Close the front of a toy gearbox: steady four gear pins, limit the gears' end play and carry the output. Datum: centre of the housing's underside; x toward the output, y across, z up.

The pins are 1.2 mm steel, fixed at the rear, at (y, z) = (-3.76, 22.38), (2.27, 25.06), (7.25, 20.73), (5.54, 14.77). They end at x 12.3, 13.9, 13.9 and 13.9; their gears end at 7.4, 9.25, 11.1 and 12.95. The output journal, 7.0 mm across, passes at (0, 9); its gear ends at 12.95.

Four acetal pillars at (±8.2, 5.2) and (±8.2, 28.8) have shoulders at x 13.1 and 1.4 mm pegs to 14.0. The housing leaves 20.6 mm between its corner posts, z 3.2 to 30.7, and a front wall at x 14.4 with a 0.6 mm radius at its foot. These hold at its seam, z 9; draft closes them to 20.2 mm and x 14.21 under the roof.

A stall puts 12 N on the fourth pin's gear. Grease is present. 200,000 a year.

The pins' centres are set at the rear, so this plate must not fight them. Its pin holes are 1.3 mm, 0.1 free, with lead-ins that find the pins one after another. The pins force nothing apart and the motor is at the far end, but the pegs are 0.04 mm tight. That stretches the rims of their holes by about 2%, near the yield of ABS, which may crack under such a lasting strain in grease. So the plate is moulded in acetal, which yields only at several times that strain and stands grease. The model gives the finished sizes; the mould is cut about 2% larger, for acetal's shrinkage.

The plate is 1.05 mm thick and lies on the pillars' shoulders, from x 13.1 to 14.15, which leaves 0.25 mm to the front wall at the housing's seam, but only 0.06 mm under its roof. The roof itself is 0.05 mm above the plate's top edge at z 30.65, the tightest place round the piece. It is 20 mm wide, to pass between the posts, and its lower edge at z 3.5 clears the radius. Its 1.36 mm holes are pressed onto the pegs.

Three 3.15 mm posts reach back to 0.15 mm from their gears; the fourth gear runs against the plate itself. That pin has only about 0.4 mm of straight bearing here, the weak spot of the piece. A 7.2 mm hole carries the output journal. The flat front is the mould's parting face, and everything draws along x.

The model, in CadQuery:

```python
"""Gear plate, drawn lying down: x, y and z here are the housing's y, z and x. Its lower edge clears the radius at the foot of the housing's front wall.

Acetal, as ABS may crack round the tight pegs. These are finished sizes: the mould is cut about 2% larger, for shrinkage."""

import math
import cadquery as cq

PLATE = 3.2
ROOF = 1.2
LEAD = 0.3  # lead-in chamfers
CORNER = ROOF / 2  # the radius of an inside corner between walls
DRAFT = 0.6
LEAN = math.tan(math.radians(DRAFT))
HOLE_Z = 5.8
MOTOR_H, OUTPUT_Z, ROTOR_Z = 10 * PLATE, PLATE + HOLE_Z, 17.2
MOTOR_ROOF = 1.3
CORNER_XY = 10.3
PLATE_X = 13.1
PLATE_T = 1.05
GEAR_X = 3.9
GEAR_W = 1.6
GEAR_STEP = 1.85
SPINDLE_POST = 3.15
SOCKET_D = 7
SPINDLE_FREE = 1.3
PILLARS = [(y, z) for y in (-8.2, 8.2) for z in (5.2, 28.8)]
PILLAR_PEG = 1.4
STAGES = [(11, 21, 0.4), (12, 21, 0.4), (12, 21, 0.4), (12, 19, 0.4), (12, 20, 0.5)]  # pinion, wheel, module
STAGE_WAYS = (126, 24, -41)  # from each spindle to the next


def polar(radius, degrees):
    return radius * math.cos(math.radians(degrees)), radius * math.sin(math.radians(degrees))


def turned(points):
    """A round body from (radius, height) points."""
    return cq.Workplane("XZ").polyline(points).close().revolve(360, (0, 0, 0), (0, 1, 0))


def post(d, z0, z1, lean=LEAN):
    """A round post, d across at z0, that narrows toward z1."""
    return turned([(0, z0), (d / 2, z0), (d / 2 - lean * abs(z1 - z0), z1), (0, z1)])


def spindles():
    """The motor's axis, the four spindles and the output, as (y, z) in the motor unit."""
    spans = [(a + b) * m / 2 for a, b, m in STAGES]
    places = [cq.Vector(0, ROTOR_Z)]
    for span, way in zip(spans, STAGE_WAYS):
        places.append(places[-1] + cq.Vector(polar(span, way)))
    out = cq.Vector(0, OUTPUT_Z)
    to = places[-1] - out
    opening = math.degrees(math.acos((spans[4] ** 2 + to.Length ** 2 - spans[3] ** 2) / (2 * spans[4] * to.Length)))
    return places + [out + cq.Vector(polar(spans[4], math.degrees(math.atan2(to.y, to.x)) - opening)), out]


def led_in(d, mouth, floor):
    """A hole along z with a lead-in at its mouth."""
    return turned([(0, mouth), (d / 2 + LEAD, mouth), (d / 2, mouth + math.copysign(LEAD, floor - mouth)), (d / 2, floor), (0, floor)])


rotor, *pins, out = spindles()
low, high = PLATE + CORNER / 2, MOTOR_H - MOTOR_ROOF - 0.05
piece = (
    cq.Workplane("XY", origin=(0, (low + high) / 2, PLATE_X))
    .rect(2 * CORNER_XY - 0.6, high - low)
    .extrude(PLATE_T)
    .edges("|Z")
    .fillet(1)
)
for k, at in enumerate(pins):
    shoulder = min(GEAR_X + (k + 1) * GEAR_STEP + GEAR_W + 0.2, PLATE_X)
    if shoulder < PLATE_X:
        piece = piece.union(post(SPINDLE_POST, PLATE_X + 0.1, shoulder).translate(at))
    piece = piece.cut(led_in(SPINDLE_FREE, shoulder, PLATE_X + PLATE_T).translate(at))
piece = piece.cut(led_in(SOCKET_D + 0.2, PLATE_X, PLATE_X + PLATE_T).translate(out))
piece = (
    piece.faces(">Z")
    .workplane(origin=(0, 0, 0))
    .pushPoints(PILLARS)
    .hole(PILLAR_PEG - 0.04)
)

result = piece
```
